A toddler's toy robot has a knob on each side of its head that spins freely, just to fiddle with. The origin is on the knob's axis at the side of the head; distances are in mm, outward positive.

- The head is two shells that close on a plane through this axis, so the part can be laid in before closing.
- Together they form a round opening of radius 16.55 and, behind it, a groove of radius 17.8 from −5.2 to −3.4.
- It should turn with light fingers, offer some grip and have no sharp edge.
- A 90 N pull must not bring it out.
- It may stand out up to 12.
- Two per toy, so 200,000 a year, the same part on both sides.

Since the head closes round it, the ear can carry a solid flange and needs no screw or snap. The flange has a radius of 17.5 mm and is 1.4 mm thick, with 0.2 mm free on each side in the groove. It overlaps the opening by about 0.95 mm all round. A 90 N pull shears 2π × 16.3 × 1.4 = 143 mm² at its root, at 0.6 MPa.

The body runs in the opening with 0.25 mm of radial play, then tapers from 16.3 to 9.4 mm radius and stands 7 mm out. The cone draws straight from the mould and leaves little to pull on. Its outer edge is rounded by 1 mm.

Sixteen flutes run up the cone and deepen toward the tip, to about 0.6 mm, for grip.

It is moulded in ABS and hollow from behind, with walls a little over 2 mm, so it cools evenly. Being round, one mould serves both sides.

The model, in FreeCAD:

```python
"""Ear."""

import math

import FreeCAD as App
import Part
from FreeCAD import Vector

EAR_TIP = 7
EAR_R = 16.3
EAR_TIP_R = 9.4
EAR_FLUTES = 16
EAR_FLANGE_R, EAR_FLANGE = 17.5, (-5, -3.6)


def make_ear():
    """A fluted knob along z, whose origin lies on the side of the head."""
    start, end = EAR_FLANGE
    points = [
        Vector(x, 0, z)
        for x, z in (
            (0, EAR_TIP), (EAR_TIP_R, EAR_TIP - 0.3), (EAR_R - 0.1, 0.7), (EAR_R, end), (EAR_FLANGE_R, end), (EAR_FLANGE_R, start),
            (EAR_R - 1.9, start), (EAR_R - 2.1, -0.6), (EAR_TIP_R - 1.1, EAR_TIP - 2.5), (0, EAR_TIP - 2.2),
        )
    ]

    # round the corner at the rim of the tip
    radius = 1
    top, corner, side = points[:3]
    a = (top - corner).normalize()
    b = (side - corner).normalize()
    half = a.getAngle(b) / 2
    arc_start = corner + a * (radius / math.tan(half))
    arc_middle = corner + (a + b).normalize() * (radius / math.sin(half) - radius)
    arc_end = corner + b * (radius / math.tan(half))

    edges = [
        Part.LineSegment(top, arc_start).toShape(),
        Part.Arc(arc_start, arc_middle, arc_end).toShape(),
    ]
    outline = [arc_end] + points[2:] + [top]
    edges += [Part.LineSegment(p, q).toShape() for p, q in zip(outline, outline[1:])]
    ear = Part.Face(Part.Wire(edges)).revolve(Vector(0, 0, 0), Vector(0, 0, 1), 360)

    flute = Part.makeCone(0.7, 1.2, 12)
    flute.Placement = App.Placement(
        Vector(EAR_R + 0.6, 0, 1),
        App.Rotation(Vector(0, 0, 1), Vector(EAR_TIP_R - EAR_R, 0, EAR_TIP - 1.2)),
    )
    return ear.cut([flute.rotated(Vector(0, 0, 0), Vector(0, 0, 1), 360 * k / EAR_FLUTES) for k in range(EAR_FLUTES)])


result = make_ear()
Part.show(result)
```
